This piece joins the piston of a small air gripper to its rod and keeps a magnet and a guide ring in place; the gripper is built 1,000 times a year. Heights are from the shoulder on the piston where the magnet lies. The magnet is a brittle ring, 15 x 9 x 3 mm, around a piston spigot 8.76 mm across and 4.4 mm high. Above the magnet comes a split plastic guide ring, 12.9 mm inside and 3.9 mm wide, which runs in the 16 mm bore. The rod, 5.96 mm across with an end face of 5.2 mm around a 3.6 mm hole, stands on top, and an M3 bolt through everything clamps with about 1,500 N. Switches outside the cylinder must sense the magnet.

The clamp force must go from spigot to rod without touching the magnet. A recess 8.8 mm across and 1.2 mm deep therefore sits on the spigot and holds the lower face 0.2 mm above the magnet. On top, a 6 mm socket, 2.5 mm deep, centres the rod. The web between them is 1.5 mm thick. Under the rod's end face, 1,500 N on about 10.7 mm² is 140 MPa, which 6061-T6 carries.

Aluminium also leaves the magnet's field alone, where steel would draw it away from the switches.

The guide ring sits on a 12.9 mm seat, 4 mm long, between the magnet and a 15.7 mm flange that stays clear of the bore. All diameters are round one axis, so the piece is turned from 17 mm bar, then anodised.

The part in FreeCAD (millimetres):

```python
"""Magnet holder.

z = 0 is its lower face, 3.2 mm above the piston's shoulder, and z points to the rod.
Only SPIGOT_TOP and HOLDER_Z count from the piston's underside, 5.4 mm below that shoulder.
"""

import FreeCAD as App
import Part
from FreeCAD import Vector

LEAD = 0.3  # lead-in at mouths and ends
ROD_D = 6
BREAK = 0.2  # edges of the small turned pieces
PISTON_D = 15.7
SPIGOT_D, SPIGOT_TOP = 8.8, 9.8
BOLT_HOLE_D = 3.2
HOLDER_Z, HOLDER_H, HOLDER_SOCKET = 8.6, 5.2, 2.5
HOLDER_RECESS = SPIGOT_TOP - HOLDER_Z
WEAR_SEAT_D, WEAR_SEAT_L = 12.9, 4  # ISO 10766 housing for a 16 bore, between the magnet and the holder's flange

# Half section as (radius, z)
section = [
    (WEAR_SEAT_D / 2 - LEAD, 0),
    (WEAR_SEAT_D / 2, LEAD),
    (WEAR_SEAT_D / 2, WEAR_SEAT_L),
    (PISTON_D / 2 - BREAK, WEAR_SEAT_L),
    (PISTON_D / 2, WEAR_SEAT_L + BREAK),
    (PISTON_D / 2, HOLDER_H - BREAK),
    (PISTON_D / 2 - BREAK, HOLDER_H),
    (ROD_D / 2 + LEAD, HOLDER_H),
    (ROD_D / 2, HOLDER_H - LEAD),  # pilots on the rod
    (ROD_D / 2, HOLDER_H - HOLDER_SOCKET),
    (BOLT_HOLE_D / 2, HOLDER_H - HOLDER_SOCKET),
    (BOLT_HOLE_D / 2, HOLDER_RECESS),
    (SPIGOT_D / 2, HOLDER_RECESS),  # pilots on the piston
    (SPIGOT_D / 2, 0),
]
points = [Vector(r, 0, z) for r, z in section]
profile = Part.Face(Part.makePolygon(points + points[:1]))
holder = profile.revolve(Vector(0, 0, 0), Vector(0, 0, 1), 360)

result = holder
Part.show(result)
```
